A drone's arm folds sideways on an upright pin, by hand, many times a day in grit and spray. Heights are from the upper bush's top face, which must carry the pin's axial load.

- The fork's upper ear, from 0.2 to 9 mm, is bored 11 mm; the pin goes in from above.
- Two PTFE-lined bushes, bore 8 mm, lie between 0 and -16 mm.
- The lower ear, from -16 to -25 mm, is bored 8 mm.
- Under it come two disc springs (bore 8.2 mm, 1.89 mm high together as fitted), a 1.6 mm washer and an M6 lock nut 7 mm high. They press with 2 kN and brake the fold.
- The latch pulls 1.9 kN across the pin.
- The pin must be held from above while the nut is set.

1,200 a year.

The two ears have different bores, so the pin is stepped: a head of 10.97 mm fills the upper ear and bears on the bush, and a shank of 7.97 mm runs through bushes and lower ear. Lined bushes last only on a hard, smooth shaft. The pin is therefore turned from stainless 420, hardened to 48 HRC and ground. A 0.8 mm relief under the head gives the wheel room.

The shank is 26.3 mm long and ends 0.6 mm short of the springs' lower face. It centres the first spring and ends inside the second, so the nut loads the springs and not the shoulder. The M6 end runs to -37.5 mm, 2 mm past the nut.

The pin is stressed most midway between the ears, where the latch bends it: 1.9 kN × (16 + 2 × 9) mm / 8 is 8.1 N m, or 162 MPa in the 7.97 mm shank. The springs' pull adds 40 MPa, which makes about 200 MPa; the steel at 48 HRC yields above 1,000 MPa. The 4.6 mm thread relief carries only the springs' pull: 2 kN over 16.6 mm² is 120 MPa. In shear, 1.9 kN on two planes gives 21 MPa at the relief under the head. The head rises 5 mm above the ear, with a 3 mm cross hole for a tommy bar.

The model, in CadQuery:

```python
"""Hinge pin. The head's underside is at z = 0. A tommy bar holds the head while the nut is set."""

import cadquery as cq

LEAD = 0.5  # lead-in chamfers
PIN_D = 8
PIN_HEAD_D, PIN_HEAD_H, PIN_L, PIN_THREAD_L, TOMMY_D, TOMMY_Z = 11, 14, 26.3, 11.2, 3, 11.3  # the head bears on the upper bush

PIN_R, PIN_HEAD_R, PIN_TIP = PIN_D / 2 - 0.015, PIN_HEAD_D / 2 - 0.015, -PIN_L - PIN_THREAD_L
PIN_RELIEF, THREAD_RELIEF = (PIN_R - 0.2, 0.8), (2.3, 2)  # radius and width: for the grinding wheel, for the M6 thread

(neck, neck_w), (core, core_w) = PIN_RELIEF, THREAD_RELIEF

# Half section, as radius and height
pin = (
    cq.Workplane("XZ")
    .polyline([
        (0, PIN_HEAD_H),
        (PIN_HEAD_R - LEAD, PIN_HEAD_H),
        (PIN_HEAD_R, PIN_HEAD_H - LEAD),
        (PIN_HEAD_R, 0),
        (neck, 0),
        (neck, -neck_w),
        (PIN_R, -neck_w),
        (PIN_R, LEAD - PIN_L),
        (PIN_R - LEAD, -PIN_L),
        (core, -PIN_L),
        (core, -PIN_L - core_w),
        (3, -PIN_L - core_w),
        (3, PIN_TIP + 0.7),
        (core, PIN_TIP),
        (0, PIN_TIP),
    ])
    .close()
    .revolve(360, (0, 0, 0), (0, 1, 0))
)

tommy_hole = cq.Workplane("YZ").center(0, TOMMY_Z).circle(TOMMY_D / 2).extrude(PIN_HEAD_D, both=True)

result = pin.cut(tommy_hole)
```
